- The job: close the underside of a small hexapod's body, give each leg its lower swing bearing and carry the battery.
- Measure from the body centre, x forward, mm.
- Swing axes: (±88, ±50), with arms at 45°, and (0, ±79). A pivot bush with an 8 mm shank sits at each and passes on up to 6 N sideways from its leg.
- Twelve M3 posts from the deck above: (±33, ±41), (±57, ±41), (±76, ±13). Rubber bumpers hang under the last four and may take a landing.
- Battery 88 x 18 x 14, on top, centred at (-24, 0), lengthwise. It must come out by hand to the rear.
- Three flat servo leads, a stack about 3.4 wide, run along each arm and must be held 32 mm inboard of the swing axis.
- Leg brackets turn round the arm ends, so keep within 15 mm of each axis on the outboard side.
- Dry rooms; 100 a year.

The legs' sideways loads lie in the plane of this plate. At a pivot, 6 N on an 8 mm bush in 0.8 mm sheet is 6 / (8 × 0.8), about 1 MPa, so thin sheet will do. I use laser-cut 5052-H32, 0.8 mm thick, without folds.

The six pivot holes are cut small and reamed to 8 mm in a jig, because their positions set the swing axes. The arms are 26 mm wide and end 13 mm beyond each axis.

Four 14 x 3 mm slots beside the battery take two straps, so the pack comes out without tools. A pair of small slots on each arm lets a cable tie hold the leads. Three windows lighten the plate. None lies under the battery, which keeps a flat bed along its whole length.

The part in build123d (millimetres):

```python
"""Lower plate."""

from build123d import *

T = 0.8  # sheet thickness
M3_CLEAR = 3.4
TIE_T = 1.0
TIE_SPAN = 3.4
TIE_SLOT = (3.6, 1.4)
BODY_TIE_X = -32.0
CORNER_X, CORNER_Y, MIDDLE_Y = 88.0, 50.0, 79.0  # swing axes
CORNER_ANGLE = 45.0
BODY_L, BODY_W, ARM_W = 164.0, 92.0, 26.0
MIDDLE_BLEND, CORNER_BLEND = 18.0, 30.0
SIDE_POSTS = [(sx * x, sy * 41.0) for x in (33.0, 57.0) for sx in (1, -1) for sy in (1, -1)]
END_POSTS = [(sx * 76.0, sy * 13.0) for sx in (1, -1) for sy in (1, -1)]
POSTS = SIDE_POSTS + END_POSTS
BATTERY_W = 18.0
BATTERY_X = -24.0
STRAP_X = 18.0
STRAP_SLOT = (14.0, 3.0)
LOWER_WINDOWS = ((48.0, 0.0, 44.0, 30.0), (0.0, 27.0, 62.0, 20.0), (0.0, -27.0, 62.0, 20.0))  # none lies under the battery
WINDOW_R = 6.0
PIVOT_HOLE = 8.0  # reamed
LEGS = {  # swing axis and direction of the arm; the values after them do not shape this plate
    "front right": ((CORNER_X, -CORNER_Y), -CORNER_ANGLE, -1, -1, 15, (-32, 80, 0)),
    "middle right": ((0, -MIDDLE_Y), -90, -1, -1, 3, (-28, 92, 63)),
    "rear right": ((-CORNER_X, -CORNER_Y), CORNER_ANGLE - 180, -1, 1, 0, (-19, 99, 0)),
    "rear left": ((-CORNER_X, CORNER_Y), 180 - CORNER_ANGLE, 1, 1, 6, (13, 103, 0)),
    "middle left": ((0, MIDDLE_Y), 90, 1, 1, 9, (12, 99, 0)),
    "front left": ((CORNER_X, CORNER_Y), CORNER_ANGLE, 1, 1, 12, (-28, 86, 0)),
}
ARMS = {leg: Pos(*row[0]) * Rot(0, 0, row[1]) for leg, row in LEGS.items()}


def tie_slots():
    """For a tie round leads that run along x."""
    with BuildSketch() as slots:
        with GridLocations(0, TIE_SPAN + TIE_T, 1, 2):
            SlotOverall(*TIE_SLOT)
    return slots.sketch


def body_outline():
    """The star that both plates share, with the holes for the posts."""
    with BuildSketch() as star:
        Rectangle(BODY_L, BODY_W)
        for arm in ARMS.values():
            with Locations(arm * Pos(-ARM_W, 0)):
                SlotCenterToCenter(2 * ARM_W, ARM_W)
        roots = [v for v in star.vertices() if abs(abs(v.Y) - BODY_W / 2) < 0.01 or abs(abs(v.X) - BODY_L / 2) < 0.01]
        fillet([v for v in roots if abs(v.X) > ARM_W], CORNER_BLEND)
        fillet([v for v in star.vertices() if abs(v.X) < ARM_W and abs(abs(v.Y) - BODY_W / 2) < 0.01], MIDDLE_BLEND)
        with Locations(*POSTS):
            Circle(M3_CLEAR / 2, mode=Mode.SUBTRACT)
    return star.sketch


def lower_plate_blank(under=0.0):
    with BuildSketch() as plate:
        add(body_outline())
        with Locations(*ARMS.values()):
            Circle((PIVOT_HOLE - under) / 2, mode=Mode.SUBTRACT)  # swing pivots
        with Locations(*[arm * Pos(BODY_TIE_X, 0) for arm in ARMS.values()]):
            add(tie_slots(), mode=Mode.SUBTRACT)
        with Locations((BATTERY_X, 0)), GridLocations(2 * STRAP_X, BATTERY_W + STRAP_SLOT[1], 2, 2):
            SlotOverall(*STRAP_SLOT, mode=Mode.SUBTRACT)  # battery straps
        for x, y, length, width in LOWER_WINDOWS:
            with Locations((x, y)):
                RectangleRounded(length, width, WINDOW_R, mode=Mode.SUBTRACT)
    return plate.sketch


with BuildPart() as plate:
    extrude(lower_plate_blank(), amount=T, dir=(0, 0, 1))

result = plate.part
```
